Cables rise through the middle of a robot's turning waist, and gears spin round them. We need a guard between the two that also keeps the gear grease in.

Take heights from the underside of the base's deck. The guard fixes there, to four M5 threads on a 74 mm circle, and passes a 59 mm hole. From height 18 to 65 it stands in the reducer's fixed bore of 58 mm, which must centre it; grease must not pass down that joint. Above, up to about 120, gears with a 57 mm bore turn round it at some 900 rpm. At about 123 a lip seal for a 55 mm shaft runs on it, at up to 175°/s. It should end just above 138, inside a 60 mm bore.

An 18 mm cable bundle goes through, and its plugs are threaded in one by one. Make 300 a year.

The seal fixes the outside at 55 mm, which leaves the gears 1 mm of room all round. With a 3 mm wall the bore is 49, so plugs much larger than the bundle still pass.

The reducer centres the guard, so the lowest 32 mm is thickened to 57.97 for its 58 bore. An O-ring groove at height 26, 54.8 across its floor, stops grease there. The deck's hole has play and doesn't compete for the centring.

An 86 mm flange, 5 thick, takes the four screws from below. The top is at 142, past the seal, with a tapered end to open the lip during assembly. The lip faces the grease, and so the rising tube, whose rim could catch it and fold it over. A lip for a 55 mm shaft needs a start of 51, which a small taper to 53.8 would miss by 2.8 mm. So the last 5 mm taper from 55 to 51, and the edge where the taper begins is rounded smooth. That leaves a 1 mm wall at the rim. A chamfer in the bore, 50.2 across, would cut it to 0.4 mm, so both edges of the rim are rounded to a radius of 0.5 mm instead. The bore's mouths are rounded above and chamfered below, so that they don't cut the twisting cables.

It is turned from C45 and blackened. At 175°/s the seal rubs at only 0.08 m/s, so I don't harden the surface.

CAD program (FreeCAD, mm):

```python
"""Waist tube."""

import math
import FreeCAD as App
import Part
from FreeCAD import Vector

LEAD_IN = 0.5
PLAY = 0.03  # off each made spigot
WAIST_CORD = 2
CORD_FITTED = 0.8
WAIST_UNIT_BORE = 58
WAIST_SEAL_BORE = 55
DECK_UNDER = 70
GEAR_DECK_TOP = 208


def polar(r, angle):
    return r * math.cos(math.radians(angle)), r * math.sin(math.radians(angle))


def circle_of(count, d, start=0.0):
    return [polar(d / 2, start + k * 360 / count) for k in range(count)]


def outline(corners):
    """A polygon of corners (radius, z) or (radius, z, corner radius), in the XZ plane."""
    arcs = []
    for before, corner, after in zip(corners[-1:] + corners[:-1], corners, corners[1:] + corners[:1]):
        at, r = Vector(corner[0], 0, corner[1]), corner[2] if len(corner) > 2 else 0
        if not r:
            arcs.append((at, None, at))
            continue
        a = (Vector(before[0], 0, before[1]) - at).normalize()
        b = (Vector(after[0], 0, after[1]) - at).normalize()
        half = a.getAngle(b) / 2
        middle = at + (a + b).normalize() * (r / math.sin(half) - r)
        arcs.append((at + a * (r / math.tan(half)), middle, at + b * (r / math.tan(half))))
    edges = []
    for (start, middle, end), after in zip(arcs, arcs[1:] + arcs[:1]):
        if middle is not None:
            edges.append(Part.Arc(start, middle, end).toShape())
        edges.append(Part.makeLine(end, after[0]))
    return Part.Face(Part.Wire(edges))


def spigot(d):
    return (d - PLAY) / 2


def guard_tube(d, bore, length, flange, thick, collar):
    """A flanged tube that keeps the cables from the gears; collar: diameter and length of a thicker root."""
    rim = [(flange / 2 - LEAD_IN, -thick), (flange / 2, LEAD_IN - thick), (flange / 2, -LEAD_IN), (flange / 2 - LEAD_IN, 0)]
    root = [(spigot(collar[0]), 0), (spigot(collar[0]), collar[1]), (spigot(d), collar[1] + 4)]
    tip = [(spigot(d), length - 5, 5), (d / 2 - 2, length, 0.5), (bore / 2, length, 0.5)]  # narrows by 4 to open the seal's lip, with round corners that don't cut it
    return [(bore / 2 + 2, -thick), *rim, *root, *tip, (bore / 2, 3 - thick)]


def groove(d, cord, z):
    """For an O-ring on a shaft: its floor's diameter and its two flanks."""
    return d - 2 * CORD_FITTED * cord, z - 0.7 * cord, z + 0.7 * cord


WAIST_TUBE = guard_tube(WAIST_SEAL_BORE, 49, GEAR_DECK_TOP + 4 - DECK_UNDER, 86, 5, (WAIST_UNIT_BORE, 32))
TUBE_RING_Z = 26  # in the bore of the reducer's carrier
floor, low, high = groove(WAIST_UNIT_BORE, WAIST_CORD, TUBE_RING_Z)

tube = outline(WAIST_TUBE).revolve(Vector(0, 0, 0), Vector(0, 0, 1), 360)

# clearance holes for the M5 screws in the flange
cuts = [Part.makeCylinder(5.5 / 2, 6.5, Vector(x, y, -5.5)) for x, y in circle_of(4, 74, 45)]

# O-ring groove
ring = Part.makeCylinder((WAIST_UNIT_BORE + 1) / 2, high - low, Vector(0, 0, low))
cuts.append(ring.cut(Part.makeCylinder(floor / 2, high - low + 2, Vector(0, 0, low - 1))))

result = tube.cut(cuts)
Part.show(result)
```
